The backing pumps shake, and their two vacuum lines would carry that to the microscope. We want a dead weight on the floor that grips both lines on the way and stops it.

The lines pass as two straight stainless pipes, 19 mm outside and 374 mm long. They lie level and parallel, 80 mm apart, with their axes 100 mm above the floor. At least 50 mm of each pipe must stay free at either end for the hoses and clamps. The pipes are bonded in.

To do its job the piece should weigh 30 kg or more. Two people carry it into place, so no more than 45 kg, and they need something to hold. It stands on a laboratory floor, painted, with nobody looking after it. Eighty a year, and cheap: it is ballast.

Cheap mass in a simple lump means sand-cast grey iron, and 80 a year pays for a pattern. The block is 240 × 195 × 160 mm, so 134 mm of pipe stays free, shared between the two ends.

Solid, it would weigh about 50 kg. A hollow of 140 × 110 × 118 mm, open at the foot, brings it to about 38 kg (5.3 litres × 7.2). It also leaves walls of 42 to 50 mm, which cool at a similar rate, except for about 17 mm behind the hand holds.

It is cast on its side, parted along the middle, with 1° of draft. One core forms both the hollow and the foot. A hand hold, 130 × 36 mm and 25 mm deep, is moulded into each long side, so two people can lift it.

The pipes' 19.2 mm holes are drilled from both ends, where they come out truer than cored ones. The 0.1 mm gap all round is for the adhesive.

CAD program (CadQuery, mm):

```python
"""Line weight. It stops the backing pumps' shaking before it reaches the column."""

import cadquery as cq

SIDES = (-1, 1)

HOSE_BORE = 19
WEIGHT_L = 240
WEIGHT_W = 195
WEIGHT_H = 160
PIPE_Z = 100
PIPE_PITCH = 80
CAST_DRAFT, CORE_PRINT, HAND_HOLD = 1, 70, 25
WEIGHT_HOLLOW = (140, 110, 118)


def rounded_rect(w, h, r):
    return cq.Sketch().rect(w, h).vertices().fillet(r)


def make_weight_pattern():
    """Parted in its middle, with a hand hold in each side; the print of its core lies under z = 0."""
    hold = (
        cq.Workplane("XZ", origin=(0, WEIGHT_W / 2, 60))
        .placeSketch(rounded_rect(130, 36, 12))
        .extrude(HAND_HOLD, taper=5)
    )
    return (
        cq.Workplane("XZ", origin=(0, 0, (WEIGHT_H - CORE_PRINT) / 2))
        .placeSketch(rounded_rect(WEIGHT_L, WEIGHT_H + CORE_PRINT, 6))
        .extrude(WEIGHT_W / 2, both=True, taper=CAST_DRAFT)
        .cut(hold)
        .cut(hold.mirror("XZ"))
        .faces("|Y")
        .edges()
        .fillet(4)
    )


def make_weight_hollow():
    return (
        cq.Workplane("XY")
        .box(*WEIGHT_HOLLOW, centered=(True, True, False))
        .edges("|Z or >Z")
        .fillet(5)
    )


pattern, hollow = make_weight_pattern(), make_weight_hollow()
core_print = cq.Workplane("XY").rect(2 * WEIGHT_L, 2 * WEIGHT_W).extrude(-2 * CORE_PRINT)
bores = (
    cq.Workplane("YZ", origin=(0, 0, PIPE_Z))
    .pushPoints([(j * PIPE_PITCH / 2, 0) for j in SIDES])
    .circle((HOSE_BORE + 0.2) / 2)
    .extrude(WEIGHT_L, both=True)
)

result = pattern.cut(core_print).cut(hollow).cut(bores)
```
